A camera mast stands at the nose of a field robot, in front of the end of its central spine. Design the part that joins the two. The datum is the centre of the spine's end face.

1. The spine's end is 80 x 80 mm, with four M8 threads at ±20 mm across and ±20 mm in height.
2. The mast has two upright posts, 30 x 30 mm, centred at ±105 mm across. Their feet are 52 mm below the datum. Each accepts M6 screws anywhere along the centre line of its rear face.
3. The mast weighs about 4 kg, with its mass centre 350 mm above the datum. Field shocks reach 3 g fore and aft.
4. It is exposed to rain and mud and gets touched during service.
5. Twenty are needed each year.

The posts stand in front of the spine's end, so one flat plate between them does the job. It is laser-cut from 5 mm 6061-T6, tumbled and powder coated.

A width of 300 mm covers both posts, whose outer faces are 240 mm apart. The 90 mm height runs from the spine's top edge to 50 mm below the datum, which nearly reaches the posts' feet.

Each post gets two M6 screws, at +20 and −30 mm. The 50 mm between them resists tipping. Four 9 mm holes match the spine.

A 3 g shock gives 4 × 9.81 × 3 × 0.35 = 41 N·m, half of it on each side. That twists the plate between spine and post: 3 × 20,600 / (90 × 5²) = 27 MPa. The strength is ample, and the full height is kept because it holds the twist down.

The part in build123d (millimetres):

```python
"""Front plate."""

from build123d import *

FRAME_Z = 760  # top of the spine, above the ground
CELL = 40
SPINE_Z = FRAME_Z - CELL
CLEAR = {3: 3.4, 4: 4.5, 5: 5.5, 6: 6.6, 8: 9}  # ISO 273 medium clearance holes
PLATE_T = 5
FRONT_PLATE = (300, 90)
POST_Y = 105
POST_SCREWS = (690, 740)


def grid(x_pitch, y_pitch, x=0, y=0):
    return [(x + i * x_pitch / 2, y + j * y_pitch / 2) for i in (-1, 1) for j in (-1, 1)]


def plate_section(corners, radius, holes=()):
    """A flat outline with round corners and holes of (x, y, diameter)."""
    with BuildSketch() as section:
        Polygon(*corners, align=None)
        if radius:
            fillet(section.vertices(), radius)
        for x, y, d in holes:
            with Locations((x, y)):
                Circle(d / 2, mode=Mode.SUBTRACT)
    return section.sketch


def corners(x0, x1, y0, y1):
    return [(x0, y0), (x1, y0), (x1, y1), (x0, y1)]


width, height = FRONT_PLATE
holes = [(x, y, CLEAR[8]) for x, y in grid(CELL, CELL)] + [(side * POST_Y, z - SPINE_Z, CLEAR[6]) for side in (-1, 1) for z in POST_SCREWS]
with BuildPart() as plate:
    extrude(plate_section(corners(-width / 2, width / 2, CELL - height, CELL), 5, holes), amount=PLATE_T)

result = plate.part
```
